- This is the output end of a servo motor: it bolts to the machine and carries the front bearing. 6,000 a year.
- Datum: flange face, z = 0, plus toward the shaft end.
- Machine side: 100 mm square; pilot 95 j6, 3 mm high; four 9 mm holes on a 115 mm circle, on the diagonals. A hub on the shaft may reach z = 0 and must run free.
- Bearing: 47 mm outside, from z = −22 to −8. A wave washer, 46.6 × 39.2 mm, needs 2 mm ahead of it. The 20 mm shaft passes through.
- Housing: 100 mm across its four flats, each 64 mm wide, the corners between them stepped in to a 49 mm radius about the axis; the shield's body continues this outline. Face at z = −18, register 92 H7 and 7.5 mm deep, O-ring cord 1.5 mm. M4 threads at (±45.3, ±29) and (±29, ±45.3) take 20 mm screws with 8 mm engaged.
- The winding begins at z = −30.
- Load: 818 N across at the bearing.
- Pilot and bearing must share one axis: 0.04 mm run-out is allowed.
- IP64, with no separate shaft seal.

Pilot, hub, ears and screw notches in one piece suit die casting in A380. Spigot and bearing seat are turned in one chucking, then pilot and flange face. The pilot is held within 0.025 mm of the spigot.

The bearing hub has a 3.5 mm wall. Eight ribs, 3.5 mm thick at the root, carry its side load into a 4 mm floor. The hub bore runs on to z = −6, which gives the washer its 2 mm.

Ahead of that the opening is 20.6 mm. It leaves 0.3 mm round the shaft over a length of 4 mm, enough to stop splashes; the bearing's seals have to stop dust.

Inside the pilot the face lies 2 mm back, so a hub at z = 0 runs free. The notches are 6 mm deep, and the 4 mm screw heads end 2 mm below the flange face.

The O-ring groove is 89.6 mm across. In a 92 mm register that leaves 1.2 mm for the 1.5 mm cord, a 20 % squeeze.

CAD program (build123d, mm):

```python
"""Front shield."""

import math
from build123d import *

FLAT = 50  # axis to each of the four flats
STEP = 32  # half the width of a flat
CORNER_R = 49  # the corners are stepped in to this arc
EDGE_R, ROOT_R = 1, 0.5
SHIELD_L = 18
SCREW_OUT = 45.3  # axis to the rows of body screws
FRONT_ACROSS = 29
STOCK = 0.5  # on cast faces that are machined
CHAMFER = 0.5
DRAFT_OUT = 1.5
DRAFT_IN = 2.5
CLEAR = {2.5: 2.9, 3: 3.4, 4: 4.5, 5: 5.5}
EAR_T, EAR_R, EAR_BLEND = 10, 7, 1.3
PILOT_D, PILOT_H = 95, 3
BOLT_CIRCLE, BOLT_HOLE = 115, 9
NOTCH_W, NOTCH_DEEP = 10, 6
RECESS_R, RECESS_Z = 45, -2  # inside the pilot; it clears a hub that is drawn onto the shaft's shoulder
REGISTER_D = 92
SPIGOT_D, SPIGOT_L, SPIGOT_INNER_R = REGISTER_D - 0.04, 6.5, 43.2
GROOVE_D, GROOVE_W, GROOVE_AT = 89.6, 2, 2
FRONT_BEARING = (20, 47, 14, 28.6)
FRONT_BEARING_Z = -22  # its rear face, from the flange face
WAVE_HIGH = 2
SHIELD_FLOOR_Z = RECESS_Z - 4
FRONT_HUB_R, FRONT_HUB_Z = 27, FRONT_BEARING_Z - 1
WAVE_SEAT_Z = FRONT_BEARING_Z + FRONT_BEARING[2] + WAVE_HIGH
SHAFT_GAP_D = 20.6  # this version has no oil seal: the gap stops splashes, the bearing's lips and its greased seat stop dust
RIB_T, RIB_H, RIBS = 3.5, 14, 8
LOBE_CORE = ((14, 47.1, 1.5), (22.6, 45.4, 2.9), -7)  # pockets in the joint face: two centres with their radii, and the floor
EAR_CORE = (50.2, 9, 3, -3.5)  # pockets in the flange face: radius, long, wide, floor
CAST_FILLET = 0.8
POCKET_X = 38.8
POCKET_Y = 23.6
POCKET_R = 5


def tan(degrees):
    return math.tan(math.radians(degrees))


def polar(radius, degrees):
    return radius * math.cos(math.radians(degrees)), radius * math.sin(math.radians(degrees))


def four(x, y):
    return [(x, y), (-x, y), (-x, -y), (x, -y)]


FLANGE_BOLTS = [polar(BOLT_CIRCLE / 2, 45 + 90 * k) for k in range(4)]
FRONT_SCREWS = four(SCREW_OUT, FRONT_ACROSS) + four(FRONT_ACROSS, SCREW_OUT)


def half_section(points, rounded=()):
    """A profile of (radius, z) points, to be revolved about z; the corners listed in rounded get a casting's fillet."""
    with BuildSketch(Plane.XZ) as profile:
        Polygon(*points, align=None)
        for corner in rounded:
            fillet(profile.vertices().sort_by_distance(points[corner])[0], CAST_FILLET)
    return profile.sketch


def drafted(outline, start, end, angle):
    """A prism that has the outline at z = start and narrows toward z = end; a negative angle widens it."""
    way = 1 if end > start else -1
    with BuildPart() as prism:
        extrude(Pos(0, 0, start) * outline, amount=abs(end - start), dir=(0, 0, way))
        sides = [face for face in prism.faces() if abs(face.normal_at().Z) < 0.5]
        draft(sides, Plane((0, 0, start), z_dir=(0, 0, way)), angle)
    return prism.part


def cored(outline, face, floor, angle):
    """A cast pocket from z = face to z = floor, with draft and a rounded floor."""
    with BuildPart() as pocket:
        add(drafted(outline, face, floor, angle))
        fillet(pocket.faces().sort_by(Axis.Z)[0 if floor < face else -1].edges(), CAST_FILLET)
    return pocket.part


def body_outline(flat=FLAT, inset=0.0, pockets=False):
    """The body's section: four flats, the corners stepped in; inset follows the castings' draft."""
    edge = EDGE_R + flat - FLAT
    with BuildSketch() as section:
        Rectangle(2 * flat, 2 * (STEP - inset))
        Rectangle(2 * (STEP - inset), 2 * flat)
        Circle(CORNER_R - inset)
        if pockets:
            with Locations(*four(POCKET_X - inset + FLAT / 2, POCKET_Y - inset + FLAT / 2)):
                RectangleRounded(FLAT, FLAT, POCKET_R + inset, mode=Mode.SUBTRACT)
        corners = section.vertices()
        on_flats = [v for v in corners if abs(max(abs(v.X), abs(v.Y)) - flat) < 0.01]
        roots = [v for v in corners if abs(math.hypot(v.X, v.Y) - CORNER_R + inset) < 0.01 and min(abs(v.X), abs(v.Y)) > STEP - 1]
        fillet(on_flats, edge)
        fillet([v for v in section.vertices() if any(v.distance_to(root) < 0.01 for root in roots)], ROOT_R)
    return section.sketch


def spigot_stock(face, way):
    """The cast boss that a spigot is turned from; it stands on z = face and points along way."""
    tip, outer = face + way * (SPIGOT_L + STOCK), REGISTER_D / 2 + STOCK
    return half_section([(0, face), (outer + SPIGOT_L * tan(DRAFT_OUT), face), (outer, tip), (0, tip)])


def spigot_cut(face, way):
    """What the lathe takes from a joint face and its spigot."""
    r, groove, far = SPIGOT_D / 2, GROOVE_D / 2, 1.5 * FLAT
    points = [(far, 0), (r, 0), (r, GROOVE_AT), (groove, GROOVE_AT), (groove, GROOVE_AT + GROOVE_W), (r, GROOVE_AT + GROOVE_W), (r, SPIGOT_L - CHAMFER),
              (r - CHAMFER, SPIGOT_L), (SPIGOT_INNER_R - 1, SPIGOT_L), (SPIGOT_INNER_R - 1, SPIGOT_L + 2), (far, SPIGOT_L + 2)]
    return half_section([(radius, face + way * z) for radius, z in points])


def hub_rib():
    """A gusset from the front hub down to the floor round it."""
    with BuildPart() as rib:
        with BuildSketch(mode=Mode.PRIVATE) as foot:
            with Locations(((FRONT_HUB_R + SPIGOT_INNER_R) / 2 - 2, 0)):
                Rectangle(SPIGOT_INNER_R - FRONT_HUB_R, RIB_T)
        add(drafted(foot.sketch, SHIELD_FLOOR_Z, SHIELD_FLOOR_Z - RIB_H, DRAFT_IN))
        with BuildSketch(Plane.XZ):
            Polygon((0, 0), (SPIGOT_INNER_R - 4, 0), (SPIGOT_INNER_R - 4, SHIELD_FLOOR_Z), (FRONT_HUB_R, SHIELD_FLOOR_Z - RIB_H), (0, SHIELD_FLOOR_Z - RIB_H), align=None)
        extrude(amount=RIB_T, both=True, mode=Mode.INTERSECT)
    return rib.part


def lobe_core(side, face):
    """A pocket that takes the lump out of the wall beside a screw."""
    (x0, y0, r0), (x1, y1, r1), floor = LOBE_CORE
    along, turn = math.hypot(x1 - x0, y1 - y0), math.degrees(math.atan2(y1 - y0, side * (x1 - x0)))
    lean = math.degrees(math.acos((r0 - r1) / along))
    (ax, ay), (bx, by) = polar(r0, lean), polar(r1, lean)
    with BuildSketch() as pocket:
        with BuildLine():
            ThreePointArc((ax, ay), (-r0, 0), (ax, -ay))
            Line((ax, -ay), (along + bx, -by))
            ThreePointArc((along + bx, -by), (along + r1, 0), (along + bx, by))
            Line((along + bx, by), (ax, ay))
        make_face()
    return cored(Pos(side * x0, y0) * Rot(0, 0, turn) * pocket.sketch, face, floor, DRAFT_IN)


def ear_blend(half, both=False):
    """The section of the cove behind the ears, at a wall that stands half from the axis."""
    foot = half + EAR_BLEND
    with BuildSketch(Plane.XZ) as cove:
        with Locations((0, -EAR_T)):
            Rectangle(foot, EAR_BLEND, align=(Align.MIN, Align.MAX))
        with Locations((foot, -EAR_T - EAR_BLEND)):
            Circle(EAR_BLEND, mode=Mode.SUBTRACT)
        if both:
            mirror(about=Plane.YZ)
    return cove.sketch


def front_casting():
    """The front shield as it leaves the die, which parts behind the ears."""
    seat, gap = FRONT_BEARING[1] / 2 - STOCK, SHAFT_GAP_D / 2 - STOCK
    back, hub_top, top = -SHIELD_L - STOCK, FRONT_HUB_Z - STOCK, PILOT_H + STOCK
    tip = -SHIELD_L - SPIGOT_L - STOCK
    with BuildPart() as casting:
        with BuildSketch(mode=Mode.PRIVATE) as plate:
            RectangleRounded(2 * FLAT + 1.2, 2 * FLAT + 1.2, EAR_R + 0.6)
        add(drafted(plate.sketch, -EAR_T, STOCK, DRAFT_OUT))
        add(drafted(body_outline(FLAT + STOCK, -(SHIELD_L - EAR_T) * tan(DRAFT_OUT)), -EAR_T, back, DRAFT_OUT))
        revolve(ear_blend(CORNER_R), Axis.Z)
        for turn in (0, 90):
            extrude(Rot(0, 0, turn) * ear_blend(STEP, both=True), amount=FLAT + STOCK / 2, both=True)
        revolve(spigot_stock(-SHIELD_L, -1), Axis.Z)
        revolve(half_section([(0, STOCK), (PILOT_D / 2 + STOCK + 0.2, STOCK), (PILOT_D / 2 + STOCK, top), (0, top)]), Axis.Z)
        revolve(half_section([(0, RECESS_Z), (RECESS_R - CHAMFER, RECESS_Z), (RECESS_R, top), (0, top)], rounded=[1]), Axis.Z, mode=Mode.SUBTRACT)
        with BuildSketch(Plane.XZ) as room:  # round the hub
            Polygon((FRONT_HUB_R + (SHIELD_FLOOR_Z - hub_top) * tan(DRAFT_IN), SHIELD_FLOOR_Z), (SPIGOT_INNER_R - (SHIELD_FLOOR_Z - tip) * tan(DRAFT_IN), SHIELD_FLOOR_Z),
                    (SPIGOT_INNER_R, tip), (0, tip), (0, hub_top), (FRONT_HUB_R, hub_top), align=None)
            fillet(room.vertices().group_by(Axis.Y)[-1], 1.5)
        revolve(axis=Axis.Z, mode=Mode.SUBTRACT)
        with PolarLocations(0, RIBS):
            add(hub_rib())
        for place in [Rot(0, 0, 90 * k) for k in range(4)]:
            add([place * lobe_core(side, back) for side in (1, -1)], mode=Mode.SUBTRACT)
        radius, long, wide, floor = EAR_CORE
        with BuildSketch(mode=Mode.PRIVATE) as pocket:
            SlotOverall(long, wide, rotation=90)
        with PolarLocations(radius, 4, 45):
            add(cored(pocket.sketch, STOCK, floor, 2 * DRAFT_IN), mode=Mode.SUBTRACT)
        floor = WAVE_SEAT_Z - STOCK
        revolve(half_section([(0, 0), (gap - 0.3, 0), (gap, floor), (seat - 0.5, floor), (seat + 0.2, hub_top), (0, hub_top)], rounded=[3]), Axis.Z, mode=Mode.SUBTRACT)
        for x, y in FRONT_SCREWS:  # open notches for the screw heads
            with BuildSketch(mode=Mode.PRIVATE) as notch:
                out = (x + math.copysign(NOTCH_W, x), y) if abs(x) > abs(y) else (x, y + math.copysign(NOTCH_W, y))
                SlotCenterPoint(((x + out[0]) / 2, (y + out[1]) / 2), (x, y), NOTCH_W)
            add(drafted(notch.sketch, -NOTCH_DEEP, 1, -DRAFT_IN), mode=Mode.SUBTRACT)
        with Locations(*[(x, y, back) for x, y in FRONT_SCREWS]):  # cored, drilled later
            Cone(2, 1.5, -NOTCH_DEEP - back, align=(Align.CENTER, Align.CENTER, Align.MIN), mode=Mode.SUBTRACT)
        with Locations(*[(x, y, -EAR_T) for x, y in FLANGE_BOLTS]):
            Cone(BOLT_HOLE / 2 - 0.8, BOLT_HOLE / 2 - 0.25, EAR_T + STOCK, align=(Align.CENTER, Align.CENTER, Align.MIN), mode=Mode.SUBTRACT)
    return casting.part


seat, pilot = FRONT_BEARING[1] / 2, PILOT_D / 2
with BuildPart() as shield:
    add(front_casting())
    revolve(spigot_cut(-SHIELD_L, -1), Axis.Z, mode=Mode.SUBTRACT)
    revolve(half_section([(0, 1), (SHAFT_GAP_D / 2, 1), (SHAFT_GAP_D / 2, WAVE_SEAT_Z), (seat, WAVE_SEAT_Z), (seat, FRONT_HUB_Z + CHAMFER), (seat + CHAMFER, FRONT_HUB_Z),
                          (FRONT_HUB_R + 1, FRONT_HUB_Z), (FRONT_HUB_R + 1, FRONT_HUB_Z - 2), (0, FRONT_HUB_Z - 2)]), Axis.Z, mode=Mode.SUBTRACT)
    revolve(half_section([(1.5 * FLAT, 0), (pilot, 0), (pilot, PILOT_H - CHAMFER), (pilot - CHAMFER, PILOT_H), (RECESS_R - 2, PILOT_H), (RECESS_R - 2, PILOT_H + 2),
                          (1.5 * FLAT, PILOT_H + 2)]), Axis.Z, mode=Mode.SUBTRACT)
    with BuildSketch():  # the flats are milled flush with the housing
        RectangleRounded(2 * FLAT, 2 * FLAT, EAR_R)
    extrude(amount=2 * SHIELD_L, both=True, mode=Mode.INTERSECT)
    with Locations(*FLANGE_BOLTS):
        Hole(BOLT_HOLE / 2)
    with Locations(*FRONT_SCREWS):
        Hole(CLEAR[4] / 2)

result = shield.part
```
